Under the tray that keeps sliced meat warm, a 230 V heating mat is stuck to the underside of a steel floor. Design the trough that closes it in from below.

Datum: underside of that floor; x from the machine's middle, y backward from the floor's front edge, z down.
- Mat: x ±140, y 43 to 213, 3 mm thick. Its cable leaves a boss at x 103, y 213 that hangs 12 mm down.
- End plates, 1.5 mm thick, close the trough; their outer faces lie at x ±158.
- A flat rim plate, 1.5 mm thick, carries a gasket. Its top lies 2 mm below the floor.
- The mat's cable and an earth wire arrive from the rear near x 100, each through an M12 gland with a nut 17 mm across flats.
- The worktop is 65 mm below the floor. Leave at least 30 mm for wiping.

The front is in view and gets splashed. The floor's front edge bends up there, with an outside radius of 3 mm. The mat reaches about 80 °C.

The load is only the box's own weight, so the shape follows the sealing and the glands. I fold the floor and two walls from one piece of 1.5 mm 304 sheet. That leaves only the ends and the rim to be welded, and no seam along the lower front and rear edges.

The trough is 313 mm long, which fits between the end plates, and 273 mm deep from front to rear. It hangs 30 mm below the heated floor and leaves 35 mm over the worktop.

That depth comes from the glands. Inside, 25 mm remain between the trough's floor and the rim, and the two 12.2 mm holes lie in the middle of it, so a 17 mm nut fits with room to turn. They are at x 75 and 103, the second in line with the mat's cable.

The rear wall stops under the rim, 3.5 mm below the heated floor. The front wall goes up to the level of the floor's underside and shields the gasket's gap from splashes. It doesn't close it: the floor's edge curves up there and leaves a slit of 0.4 mm, so the gasket has to do the sealing.

The model, in CadQuery:

```python
"""Heater box. Seal-welded to its two ends and its rim.

The origin lies on the worktop in the machine's middle, and z points up:
the heated floor's underside is at z = 65 and its front edge at y = -383.
"""

import cadquery as cq

SKIN = 1.5  # sheet gauge

BASE_Z = 65
HOUSING_Y = -383
HEATER_HALF, HEATER_Z, HEATER_REAR, HEATER_WIRE_X = 158, 35, -110, 100
HEATER_GAP = 2
HEATER_RIM_Z = BASE_Z - HEATER_GAP - SKIN
HEATER_GLANDS = [(75, 49), (HEATER_WIRE_X + 3, 49)]  # earth; heater

BEND_RADIUS = SKIN  # inside the bend
OUTER_RADIUS = BEND_RADIUS + SKIN
BEND_Z = HEATER_Z + OUTER_RADIUS

# Folded sheet: front wall, floor and rear wall
box = (
    cq.Workplane("YZ")
    .moveTo(HOUSING_Y, BASE_Z)
    .lineTo(HOUSING_Y, BEND_Z)
    .tangentArcPoint((HOUSING_Y + OUTER_RADIUS, HEATER_Z), relative=False)
    .lineTo(HEATER_REAR - OUTER_RADIUS, HEATER_Z)
    .tangentArcPoint((HEATER_REAR, BEND_Z), relative=False)
    .lineTo(HEATER_REAR, HEATER_RIM_Z)
    .lineTo(HEATER_REAR - SKIN, HEATER_RIM_Z)
    .lineTo(HEATER_REAR - SKIN, BEND_Z)
    .tangentArcPoint((HEATER_REAR - OUTER_RADIUS, HEATER_Z + SKIN), relative=False)
    .lineTo(HOUSING_Y + OUTER_RADIUS, HEATER_Z + SKIN)
    .tangentArcPoint((HOUSING_Y + SKIN, BEND_Z), relative=False)
    .lineTo(HOUSING_Y + SKIN, BASE_Z)
    .close()
    .extrude(HEATER_HALF - SKIN, both=True)
)

# Gland holes through the rear wall
glands = (
    cq.Workplane("XZ", origin=(0, HEATER_REAR, 0))
    .pushPoints(HEATER_GLANDS)
    .circle(12.2 / 2)
    .extrude(SKIN)
)

result = box.cut(glands)
```
